Needed: the finger piece for the power switch at the back of a toy robot's head, 200,000 a year. Depths count inward from the floor of the recess in which it sits.

- The recess is 16 × 9 mm and about 5.6 deep; a finger must reach the piece.
- The recess floor is 1.8 mm thick and has a round-ended opening of 13.6 × 6.5 mm.
- The switch's lever, 4 × 3 mm, passes through the middle of the opening. Its tip stands 0.8 mm outside the floor. It slides 2 mm to each side, along the opening.
- The switch's body begins at a depth of 3.2 mm, which leaves 1.4 mm behind the wall. There, 27 × 9.2 mm is free.
- The opening must stay covered at both ends of travel.
- The piece must not come out under a 90 N pull.

A knob that is only pushed onto the lever could be pulled off, so the wall has to hold it. It goes in from inside and has a flange of 18.6 × 8.4 × 1.2 mm, which leaves 0.1 mm on each side in the 1.4 mm gap. The flange overlaps the opening by 0.95 mm above and below. At either end of the 4 mm travel it still covers the opening's far end by 0.5 mm.

The finger part is a round-ended block, 8.4 × 5.6 mm, rising 6.5 mm above the recess floor, just proud of the helmet. Its top edge is rounded by 1.8 mm.

The socket, 3.96 × 2.96 mm, grips the 4 × 3 lever lightly and takes up all play. Above it a smaller core continues, so the top is only 1.8 mm thick and does not sink. ABS, injection moulded, with everything in one line of draw.

The model, in FreeCAD:

```python
"""Switch knob. Drawn along z, which points out of the head, its flange's top on z = 0: 1.9 mm inside the recess floor.

SWITCH_FLOOR (the recess floor), KNOB_Y (the flange's top), KNOB_TOP and BOARD_Y (the board on which the switch stands)
count toward the back from the plane where the head's front and rear halves meet.
"""

import math

import FreeCAD as App
import Part
from FreeCAD import Vector

WALL = 1.8
GAP = 0.1  # between the flange and the wall
DRAFT = 1
SWITCH_FLOOR = 24.5
KNOB, KNOB_Y, KNOB_TOP, KNOB_FLANGE = (8.4, 5.6), SWITCH_FLOOR - WALL - GAP, 31, (18.6, 8.4, 1.2)
BOARD_Y = 13.3
SLIDE_SWITCH_H = 8  # body height, along the lever
SLIDE_SWITCH_LEVER = 4  # how far the lever stands out
SLIDE_SWITCH_LEVER_X = 4  # lever size along the travel
SLIDE_SWITCH_LEVER_Y = 3  # lever size across

O, X, Z = Vector(0, 0, 0), Vector(1, 0, 0), Vector(0, 0, 1)
slope = math.tan(math.radians(DRAFT))

high = KNOB_TOP - KNOB_Y
r = KNOB[1] / 2
r_top = r - high * slope
c = (KNOB[0] - KNOB[1]) / 2  # centre of the rounded ends
end = Part.makeCone(r, r_top, high, Vector(c, 0, 0), Z, 180).rotated(Vector(c, 0, 0), Z, -90)
# wedges narrow along y, so they are turned up to z
middle = Part.makeWedge(-c, 0, -r, -r_top, -c, c, high, r, r_top, c).rotated(O, X, 90)
knob = middle.multiFuse([end, end.rotated(O, Z, 180)]).removeSplitter()
knob = knob.Solids[0]
knob = knob.makeFillet(1.8, [e for e in knob.Edges if abs(e.CenterOfMass.z - high) < 1e-4])

length, width, thick = KNOB_FLANGE
flange = Part.makeBox(length, width, thick, Vector(-length / 2, -width / 2, -thick))
flange = flange.makeFillet(2, [e for e in flange.Edges if abs(e.Length - thick) < 1e-4])
knob = knob.fuse(flange).removeSplitter()

# takes the switch's lever; the helmet keeps it on
x, y = SLIDE_SWITCH_LEVER_X - 0.04, SLIDE_SWITCH_LEVER_Y - 0.04
depth = BOARD_Y + SLIDE_SWITCH_H + SLIDE_SWITCH_LEVER - KNOB_Y + thick
knob = knob.cut(Part.makeBox(x, y, depth, Vector(-x / 2, -y / 2, -thick)))

# cored out above it
x, y = (SLIDE_SWITCH_LEVER_X - 0.8) / 2, (SLIDE_SWITCH_LEVER_Y - 0.4) / 2
depth = high - WALL
inset = depth * slope
core = Part.makeWedge(-x, 0, -y, -y + inset, -x + inset, x, depth, y, y - inset, x - inset).rotated(O, X, 90)
knob = knob.cut(core).removeSplitter()

result = knob
Part.show(result)
```
